Your part is the first gear of a servo's train. It sits on the motor's plain round shaft, 1.5 mm h6, and drives a wheel at 5:1.

Take heights from the motor's mounting face. The motor's boss ends at 1.2 mm and its shaft at 3.9. The wheel has 50 teeth, module 0.3, 20 degree pressure angle and a profile shift of −0.35. It is 9.0 mm away and lies between 2.9 and 3.9. Its teeth are thinned by 0.04 mm; the mesh should have 0.06 of backlash. The housing leaves a round pocket of 4.3 mm, closed at 4.2.

The motor stalls at 24 mN m, runs at up to 19,100 rpm and reverses constantly. Its shaft may reach 90 °C. The far end of the shaft can be supported during assembly. Yearly need: 3,000.

5:1 against 50 teeth gives 10 teeth. A profile shift of +0.35 thickens their roots and, with the wheel's −0.35, keeps the centres at 9.0 mm. The tip diameter is 3.81 mm, which clears the pocket by 0.24 a side.

At stall the tooth force is 24 mN m / 1.5 mm = 16 N. Brass carries that, and it turns and hobs cleanly at this size.

Only 0.49 mm of metal is left between bore and tooth root, too little for a set screw or a key. The pinion is therefore pressed on and drives by friction. Its bore is 1.48 mm, +0.008/0, which on an h6 shaft gives 0.006 to 0.020 mm of interference. Each bore is gauged, since nothing else holds the gear. The grip at 90 °C is to be tested.

The wheel is only 1 mm wide, but the pinion is 2 mm long, to give the press fit more length.

The part in FreeCAD (millimetres):

```python
"""Motor pinion. z = 0 is its lower end, 1.9 mm above the motor's mounting face; its upper end is flush with the shaft's."""

import FreeCAD as App
import Part
from FreeCAD import Vector
from math import acos, cos, pi, radians, sin, tan


class Gear:
    """A 20 degree involute spur gear, its teeth thinned by the backlash."""

    def __init__(self, module, teeth, shift, backlash):
        self.module = module
        self.teeth = teeth
        self.shift = shift
        self.backlash = backlash

    @property
    def tip_r(self):
        return self.module * (self.teeth / 2 + 1 + self.shift)

    @property
    def root_r(self):
        return self.module * (self.teeth / 2 - 1.25 + self.shift)

    @property
    def base_r(self):
        return self.module * self.teeth / 2 * cos(PRESSURE_ANGLE)


PRESSURE_ANGLE, ROOT_ROUND = radians(20), 0.35
MOTOR_PINION = Gear(0.3, 10, 0.35, 0.02)
PINION_GRIP = 0.02
MOTOR_PINION_L = 2.0
MOTOR_SHAFT_D = 1.5
MOTOR_PINION_BORE = MOTOR_SHAFT_D - PINION_GRIP


def polar(r, angle):
    return Vector(r * cos(angle), r * sin(angle), 0)


def half_tooth(gear, r):
    """Half the angle that a tooth fills at radius r."""
    involute = lambda angle: tan(angle) - angle
    thickness = gear.module * (pi / 2 + 2 * gear.shift * tan(PRESSURE_ANGLE)) - gear.backlash
    return thickness / (gear.module * gear.teeth) + involute(PRESSURE_ANGLE) - involute(acos(min(1, gear.base_r / r)))


def teeth_face(gear):
    """The outline of a gear with rounded roots and a tooth on +x."""
    tip, root = gear.tip_r, gear.root_r
    foot, pitch = max(gear.base_r, root + ROOT_ROUND * gear.module), 2 * pi / gear.teeth
    middle = (foot + tip) / 2
    flank = lambda k, r, side: polar(r, k * pitch + side * half_tooth(gear, r))
    edges = []
    for k in range(gear.teeth):
        arcs = [
            Part.Arc(flank(k, foot, -1), flank(k, middle, -1), flank(k, tip, -1)),
            Part.Arc(flank(k, tip, -1), polar(tip, k * pitch), flank(k, tip, 1)),
            Part.Arc(flank(k, tip, 1), flank(k, middle, 1), flank(k, foot, 1)),
            Part.Arc(flank(k, foot, 1), polar(root, (k + 0.5) * pitch), flank(k + 1, foot, -1)),
        ]
        edges += [arc.toShape() for arc in arcs]
    return Part.Face(Part.Wire(edges))


pinion = teeth_face(MOTOR_PINION).extrude(Vector(0, 0, MOTOR_PINION_L))
pinion = pinion.cut(Part.makeCylinder(MOTOR_PINION_BORE / 2, MOTOR_PINION_L))

result = pinion
Part.show(result)
```
